A bench-top vacuum sealer stands on a hollow base, in which pneumatic yokes move. Design the front and both sides of this base as one part. Measure from the middle of the front's lower outer edge.

- Room: within the chamber floor's outline, 370 × 310 mm, and below its underside, 98 up. Corner plates 2 mm thick lie between.
- A rear panel 370 × 96 × 2 closes the back, its outer face 310 behind the front.
- Plates for the feet sit in the lower corners.
- Left side: M20 cable glands 65 and 105 back, 24 up. A hose bundle 15 across enters 132 back, and 6 mm hoses 160 and 182 back, all 76 up.
- Inside each side a 162 × 52 shield is centred 155 back, 69 up. Its M4 fixings lie at (±73, +17) and (±30, −18) from there, and mustn't come undone from outside.
- It carries about 32 kg.
- 100 a year.

The skirt carries weight, about 32 × 9.81 = 310 N, and keeps fingers from the yokes. Steel sheet of 2 mm does both. Front and sides are laser cut as one blank and folded twice, so only the two rear corners need an upright weld. At 100 a year this needs no press tool. Powder coat covers the steel.

- The sides end at 308 mm, and the 2 mm rear panel makes up the floor's 310.
- The height of 96 leaves 2 mm under the floor for the corner plates.
- A slot of 130 × 30 in the left side takes the hose bundle and both single hoses; the shield behind it closes the rest. The right side has the same slot.
- Two 20.3 mm holes take the M20 glands.
- Each side has four 4 mm holes for M4 clinch studs. Their heads are pressed in flush and coated over, so the shields can't be unscrewed from outside.

CAD program (FreeCAD, mm):

```python
"""Skirt."""

import FreeCAD as App
import Part
from FreeCAD import Vector

RIGHT = Vector(1, 0, 0)
SIDES = (1, -1)  # right, left
WIDTH = 370
DEPTH = 310
FOOT_H = 10
SKIRT_H, SKIRT_T = 96, 2
BASE_T = 2  # the plate that closes the skirt from below
SKIRT_Z = FOOT_H + BASE_T
HALF = WIDTH / 2
SLOT_L, SLOT_H, SLOT_Z = 130, 30, 86
SHIELD_Z = 81
SHIELD_STUDS = [(s * u, v) for s in SIDES for u, v in ((73, 17), (30, -18))]
CABLE_HOLES = [(y, 36) for y in (105, 65)]  # y, z in the skirt's left side: heaters, sensors
GLAND_THREAD = (20, 1.5)


def holes(points, way, d, depth):
    return [Part.makeCylinder(d / 2, depth, Vector(*at), way) for at in points]


def rounded_front(box, y, radius):
    """A box with its two upright edges at y rounded."""
    edges = [e for e in box.Edges
             if abs(e.BoundBox.ZLength - SKIRT_H) < 0.01 and abs(e.CenterOfMass.y - y) < 0.01]
    return box.makeFillet(radius, edges)


def slot(at, w, h, length):
    """A slot lying along y, extruded to the right."""
    u, r = (w - h) / 2, h / 2
    a, b = at + Vector(0, -u, -r), at + Vector(0, u, -r)
    c, d = at + Vector(0, u, r), at + Vector(0, -u, r)
    wire = Part.Wire([
        Part.LineSegment(a, b).toShape(),
        Part.Arc(b, at + Vector(0, u + r, 0), c).toShape(),
        Part.LineSegment(c, d).toShape(),
        Part.Arc(d, at + Vector(0, -u - r, 0), a).toShape(),
    ])
    return Part.Face(wire).extrude(RIGHT * length)


rear = DEPTH - SKIRT_T
radius = 1  # inside the bends
outer = Part.makeBox(WIDTH, rear, SKIRT_H, Vector(-HALF, 0, 0))
inner = Part.makeBox(WIDTH - 2 * SKIRT_T, rear, SKIRT_H, Vector(-HALF + SKIRT_T, SKIRT_T, 0))
part = rounded_front(outer, 0, radius + SKIRT_T).cut(rounded_front(inner, SKIRT_T, radius))

part = part.cut(slot(Vector(-HALF, DEPTH / 2, SLOT_Z - SKIRT_Z), SLOT_L, SLOT_H, WIDTH))
part = part.cut(holes([(-HALF, y, z - SKIRT_Z) for y, z in CABLE_HOLES], RIGHT, GLAND_THREAD[0] + 0.3, SKIRT_T))
part = part.cut(holes([(-HALF, DEPTH / 2 + u, SHIELD_Z + v - SKIRT_Z) for u, v in SHIELD_STUDS], RIGHT, 4, WIDTH))  # M4 clinch studs

result = part.removeSplitter()
Part.show(result)
```
